The lower end of a gripper's sealed housing needs a removable lid that also cools the motor driver. Heights are from the robot's wrist face.

- Housing: 63 mm bore with a seat facing down at 12.2. Six M2.5 threads on a 56 mm circle, at 22.5°, 90°, 157.5° and opposite. A gasket, 0.65 mm thick when squeezed, lies between.
- Above: a circuit board with its underside at 16.8. The driver's heat comes out at its centre through a soft 10 × 10 × 3 mm pad, to be squeezed by about a quarter. Connectors start 7.4 mm from the axis.
- Below: the mounting flange's face at 8. Four M6 screw heads, 10 mm across, stand up to 10.5 on a 50 mm circle at 45°.
- IP65 against coolant.
- It must come out again although it sits deep in its bore.
- 800 a year.

There are about 3.5 mm between flange and gasket, and the lid has to seal, conduct heat and dodge four screw heads within them. I turn it from 6061-T6, with the heat path in one piece.

The plate is 62.8 mm across and 2.5 mm thick. On its axis stands an island 10 mm wide and 3 mm high, which stays clear of the connectors. It leaves 2.25 mm for the 3 mm pad, the quarter of squeeze that was asked for.

From outside, four pockets 11 mm wide and 1.7 mm deep go over the M6 heads with 0.25 mm to spare. They leave 0.8 mm of metal, so the lid stays closed. Six countersunk screws lie flush and press the rim evenly. The island gives enough depth for a blind M3 thread in the centre: a screw turned into it draws the lid out. The hole pattern fits two ways, and both work.

The model, in build123d:

```python
"""Base cover. Its z = 0 is the outer face, 9.05 mm above the robot's wrist face; z points up into the housing."""

import math
from build123d import *

PITCH = {2: 0.4, 2.5: 0.45, 3: 0.5, 4: 0.7, 5: 0.8, 6: 1, 12: 1.5}  # metric threads
CLEAR = {2: 2.2, 2.5: 2.9, 3: 3.4, 4: 4.5, 5: 5.5, 6: 6.6}  # clearance holes
SUNK = 2.24  # ISO 10642: a head's width to its thread's
RUN_OUT = 2  # pitches drilled under a blind thread
EDGE = 0.3  # broken edges
WRIST_PCD = 50
WRIST_SPOT_D = 11
COVER_PCD = 56
COVER_SCREW_ANGLES = [middle + side * 67.5 for middle in (90, 270) for side in (-1, 0, 1)]  # the cover fits two ways, which are alike
COVER_D, COVER_T = 62.8, 2.5
COVER_POCKET_DEPTH, PULL_TAP = 1.7, 3  # over the wrist screws' heads; a blind M3 to draw the cover out by
ISLAND_D, ISLAND_H = 10, 3  # on the axis; it takes the driver's heat
UP = (Align.CENTER, Align.CENTER, Align.MIN)
DOWN = (Align.CENTER, Align.CENTER, Align.MAX)


def polar(r, angle):
    return r * math.cos(math.radians(angle)), r * math.sin(math.radians(angle))


def hanging(x, y, z):
    """A place whose z axis points down."""
    return Pos(x, y, z) * Rot(180, 0, 0)


def tapped_hole(d, depth, run_out=RUN_OUT):
    """A blind thread at the current places, drilled run_out pitches deeper."""
    Cylinder(d / 2, depth, align=DOWN, mode=Mode.SUBTRACT)
    Cylinder((d - PITCH[d]) / 2, depth + run_out * PITCH[d], align=DOWN, mode=Mode.SUBTRACT)


with BuildPart() as cover:
    Cylinder(COVER_D / 2, COVER_T, align=UP)
    chamfer(cover.edges().group_by(Axis.Z)[-1], EDGE)
    Cylinder(ISLAND_D / 2, COVER_T + ISLAND_H, align=UP)
    with Locations(hanging(0, 0, 0)):
        tapped_hole(3, PULL_TAP)
        with PolarLocations(WRIST_PCD / 2, 4, 45):
            Hole(WRIST_SPOT_D / 2, COVER_POCKET_DEPTH)
    with Locations(*[hanging(*polar(COVER_PCD / 2, a), 0) for a in COVER_SCREW_ANGLES]):
        CounterSinkHole(CLEAR[2.5] / 2, SUNK * 2.5 / 2, COVER_T, 90)

result = cover.part
```
